A chain lifts a carriage through a bent lug, 10 mm thick, which is welded under a tube beam and turns up beside it. Two of the parts wanted here brace each lug's upright against the side of the beam.

Measure y from the chain's centre and z from the beam's underside. The upright's face is at y = 15 and is flat from z = 20 upwards; below that it curves under the beam with a 20 mm inside radius. The beam's side is at y = 37, flat from z = 6 to 34. A moving rod sweeps across at z = 47, so stay below it.

The pair stands 20 mm either side of the lug's middle, the chain 40 mm to one side. In a jam the chain pulls upwards with 7.7 kN. The carriage is painted after welding and works in a damp hall. Make 120 a year.

The gap between upright and beam is 22 mm, and a flat plate across it, welded on both edges, is the shortest path for the pull. I laser-cut it from 8 mm S355.

On the beam it uses the whole 28 mm of flat side, clear of the tube's round corners. On the lug it starts where the bend ends, at z = 20, and rises to 44, under the rod. A straight slant bridges the bend, so the plate need not fit the radius.

The chain pulls outside the pair, so in a jam the nearer plate could take 1.5 x 7.7 = 11.6 kN, 37 mm from the beam. Alone it would see 427,000 / 1,045 mm³ = 409 MPa at its 28 mm edge, over the yield of 355. So the lug's welded foot has to share the load, and the joint is to be tested at 7.7 kN.

CAD program (CadQuery, mm):

```python
"""Lug gusset. A pair of them ties the chain lug's upright to the beam's side.

Drawn flat: x runs from the upright to the beam, with the chain's centre at x = 46; y runs up, with the beam's underside at y = 20.
"""

import cadquery as cq

PLATE_8 = 8
PLATE_10 = 10
CARRIER_W = 60
CARRIER_H = 40
CARRIER_R = 6
CARRIER_Y = 113
CARRIER_Z = 40
LUG_R = 20
GUSSET_TOP = 64
CHAIN_Y = 46
LUG_Y = CHAIN_Y + PLATE_10

y0, y1, flat = LUG_Y + PLATE_10 / 2, CARRIER_Y - CARRIER_W / 2, CARRIER_H / 2 - CARRIER_R
knee = CARRIER_Z - CARRIER_H / 2 + LUG_R
gusset = (
    cq.Workplane("XY")
    .polyline([
        (y0, knee),
        (y0 + LUG_R - CARRIER_R, CARRIER_Z - flat),
        (y1, CARRIER_Z - flat),
        (y1, CARRIER_Z + flat),
        (y0, GUSSET_TOP),
    ])
    .close()
    .extrude(PLATE_8 / 2, both=True)
)

result = gusset
```
